Two scrapers turn side by side over the floor of a frying pan; this is the one with the smaller circle. The datum is its shaft's axis and the face it is clamped to, with depth counted toward the pan.

The shaft ends in a 14 mm tongue with flats 8 apart and 1.8 long, and an M4 screw with a 20.5 mm cap clamps from below. The scraper carries two rubber blades 23 wide. Each is held on a 20 mm wide steel tang by two M2.5 screws, 10 apart and 5 from the end it is fixed to. A blade's edge lies 31.5 beyond that end and must run at depth 68, on circles of about 25 and 32 mm radius.

The other scraper leaves a radius of 50 free. A jammed blade takes 95 N at its edge. Hot oil, steam, washing. 3,000 a year.

One strip of 304, 2 mm thick and 21 wide, is laser-cut and bent, so no weld sits in the food. Its hole, 14.2 mm with flats 8.2 apart, fits the tongue.

The legs are 20 mm wide and folded off opposite edges of the strip. Their broad faces then stand across the motion and push the food. Bent by 108 degrees, they lean back under the strip, which brings the blades' edges to within about 10 mm of its middle line.

The arms reach 34 and 41 mm, which puts the blades on the two circles and all corners inside a radius of 44. The longer arm steps 4 mm toward the pan.

The jam decides the temper: 95 N, 67 mm below the strip, gives 6.4 N m, and on a section of 20 x 2 that is 480 MPa. Soft 304 would bend, so the strip is quarter-hard, with a yield of 515. Two M2.5 threads in each leg take the tang.

Laser-cut edges are square and sharp, and a hand meets them in washing. So they have a break of 0.3 mm all round, which takes 1% off the legs' section modulus and leaves the jam's stress under the yield. Only the tongue's hole, which lies covered between shaft and cap, and the M2.5 threads stay square, to keep their full length.

The model, in CadQuery:

```python
"""Short scraper."""

import math
import cadquery as cq

DECK = 141
HINGE_Z = 268
SPINDLE_NECK = 14
TONGUE = 8
STRIP_Z, STRIP_W, STRIP_T, JOGGLE, JOGGLE_ANGLE = -51, 21, 2, 4, 35
LEG_W = 20
SHORT_ENDS = [(34, None, 108), (41, 12, 108)]
TANG_SCREW = 2.5
TANG_SCREWS = [(-5, -5), (5, -5)]
TIP_L = 31
TIP_EDGE = 2.4
TIP_ROOT = 0.5
TIP_GAP = 1.5  # from the blades' edges to the pan's floor, before the parts that carry the shaft settle
PAN_T = 1
PAN_BASE_T = 5.5
EDGE_BREAK = 0.3  # on the cut edges, which a hand meets in washing

PAN_Z = DECK + PAN_BASE_T
TIP_DEPTH = HINGE_Z + STRIP_Z - (PAN_Z + PAN_T) - TIP_GAP


def cut_edges(sheet, t, width):
    """The square edges along the cut faces of sheet t thick, without the lines of its bends, which run across its width."""
    return sheet.edges().filter(
        lambda e: e.geomType() != "LINE" or min(abs(e.Length() - t), abs(e.Length() - width)) > 1e-3
    )


def joggled_strip(left, right, step_at):
    """The flat strip, with two opposite bends that step its right end up."""
    t = STRIP_T
    s, c = math.sin(math.radians(JOGGLE_ANGLE)), math.cos(math.radians(JOGGLE_ANGLE))
    ramp = (JOGGLE - 3 * t * (1 - c)) / s
    x1, z1 = step_at + 2 * t * s, 2 * t * (1 - c)
    x2, z2 = x1 + ramp * c, z1 + ramp * s
    x3 = x2 + t * s
    sheet = (
        cq.Workplane("XZ")
        .moveTo(-left, 0)
        .lineTo(step_at, 0)
        .tangentArcPoint((x1, z1), relative=False)
        .lineTo(x2, z2)
        .tangentArcPoint((x3, JOGGLE), relative=False)
        .lineTo(right, JOGGLE)
        .lineTo(right, JOGGLE + t)
        .lineTo(x3, JOGGLE + t)
        .tangentArcPoint((x2 - t * s, z2 + t * c), relative=False)
        .lineTo(x1 - t * s, z1 + t * c)
        .tangentArcPoint((step_at, t), relative=False)
        .lineTo(-left, t)
        .close()
        .extrude(STRIP_W / 2, both=True)
        .edges("|Z and ((<X and <Y) or (>X and >Y))")
        .fillet(3)
    )
    return cut_edges(sheet, t, STRIP_W).chamfer(EDGE_BREAK)


def folded_leg(reach, z, bend):
    """A leg bent up off the strip's +y edge at its -x end; its root laps into the strip."""
    t, half = STRIP_T, STRIP_W / 2
    s, c = math.sin(math.radians(bend)), math.cos(math.radians(bend))
    y1, z1 = half + 2 * t * s, 2 * t * (1 - c)
    edge_z = z + z1 + (TIP_ROOT + TIP_L) * s + (t + (t - TIP_EDGE) / 2) * c
    length = round((TIP_DEPTH - edge_z) / s, 1)
    y2, z2 = y1 + length * c, z1 + length * s
    leg = (
        cq.Workplane("YZ", origin=(-reach, 0, z))
        .moveTo(half - 2 * t, 0)
        .lineTo(half, 0)
        .tangentArcPoint((y1, z1), relative=False)
        .lineTo(y2, z2)
        .lineTo(y2 - t * s, z2 + t * c)
        .lineTo(y1 - t * s, z1 + t * c)
        .tangentArcPoint((half, t), relative=False)
        .lineTo(half - 2 * t, t)
        .close()
        .extrude(LEG_W)
        .faces(">Z")
        .edges("not |X")
        .fillet(1)
    )
    # its edges are broken before it joins the strip, into which its root laps
    leg = cut_edges(leg, t, LEG_W).chamfer(EDGE_BREAK)
    seat = cq.Plane(
        origin=(LEG_W / 2 - reach, y2 - t * s, z + z2 + t * c),
        xDir=(1, 0, 0),
        normal=(0, -s, c),
    )
    screws = cq.Workplane(seat).pushPoints(TANG_SCREWS).circle(TANG_SCREW / 2).extrude(-t)
    return leg.cut(screws)


(left, _, left_bend), (right, step_at, right_bend) = SHORT_ENDS

# A circle with a flat at both sides
spindle = (
    cq.Workplane("XY")
    .circle((SPINDLE_NECK + 0.2) / 2)
    .extrude(STRIP_T)
    .intersect(cq.Workplane("XY").rect(2 * SPINDLE_NECK, TONGUE + 0.2).extrude(STRIP_T))
)

# A strip whose two legs are bent off opposite edges; z runs toward the pan
strip = (
    joggled_strip(left, right, step_at)
    .union(folded_leg(left, 0, left_bend))
    .union(folded_leg(right, JOGGLE, right_bend).rotate((0, 0, 0), (0, 0, 1), 180))
    .cut(spindle)
)

result = strip
```
